Joins a stranded copper lead to a 0.8 mm stainless wire inside a cement-filled resistor. Datum: the free end of the stainless wire, with x running along it towards the heating element.

- Lead: 1 mm², strands 1.1 mm across. It arrives from negative x, on an axis parallel to the wire and 0.65 mm to one side.
- The next live part stands at x = 5.5 mm; stay at least 1.5 mm short of it. The lead's insulation ends at x = -6.4 mm.
- Fitted to the lead first, then pushed with it through a 3.5 mm bore.
- The joint to the stainless wire is made afterwards, with access from the lead's side only.
- 1.01 A for 10 s; hot, and out of reach once the cement has set.
- 100,000 a year.

The copper side has to be joined before assembly and the stainless side after it. One nickel tube does both, since nickel can be crimped on copper and welded to stainless.

- The tube is 2 mm across with a 0.25 mm wall. Its 1.4 mm² carries 0.7 A/mm².
- A 4 mm barrel with a 1.5 mm bore takes the strands and is crimped.
- The other end is pressed shut over a 2.4 mm taper. This gives the strands a stop and leaves a tongue 3.6 mm long and 0.5 mm thick.
- The tongue is 3.0 mm wide, so it passes the 3.5 mm bore. Its face is 0.25 mm off the lead's axis, just where the stainless wire lies, and it can be welded from the open side.
- At 10 mm overall it ends 1.9 mm short of the next live part.

The part in FreeCAD (millimetres):

```python
"""Splice. A tube that is crimped on the lead. Its other end is pressed shut: a stop for the strands, and a tongue to weld on.
Here x = 0 is the barrel's open end, on the lead's axis. The brief's datum, the wire's free end, is at x = 6.4, where the tongue starts."""

from math import pi
import FreeCAD as App
import Part
from FreeCAD import Vector

SPLICE = 2
SPLICE_WALL = 0.25
BARREL = 4
TONGUE = 3.6
SPLICE_TAPER, TONGUE_WIDTH = 1.2 * SPLICE, pi * (SPLICE - SPLICE_WALL) / 2 + SPLICE_WALL

X = Vector(1, 0, 0)
YZ = App.Rotation(Vector(0, 1, 0), Vector(0, 0, 1), X)  # profile x along y, normal along x

round_end = Part.Wire(Part.makeCircle(SPLICE / 2))
round_end.Placement = App.Placement(Vector(BARREL, 0, 0), YZ)
flat_end = Part.makePlane(TONGUE_WIDTH, 2 * SPLICE_WALL, Vector(-TONGUE_WIDTH / 2, -SPLICE_WALL, 0)).OuterWire
flat_end.Placement = App.Placement(Vector(BARREL + SPLICE_TAPER, 0, 0), YZ)
taper = Part.makeLoft([round_end, flat_end], True)

tongue = Part.makeBox(TONGUE, TONGUE_WIDTH, 2 * SPLICE_WALL,
                      Vector(BARREL + SPLICE_TAPER, -TONGUE_WIDTH / 2, -SPLICE_WALL))

# the barrel without the crimp's indent
barrel = Part.makeCylinder(SPLICE / 2, BARREL, Vector(0, 0, 0), X)
barrel = barrel.cut(Part.makeCylinder(SPLICE / 2 - SPLICE_WALL, BARREL, Vector(0, 0, 0), X))

result = taper.fuse([tongue, barrel])
Part.show(result)
```
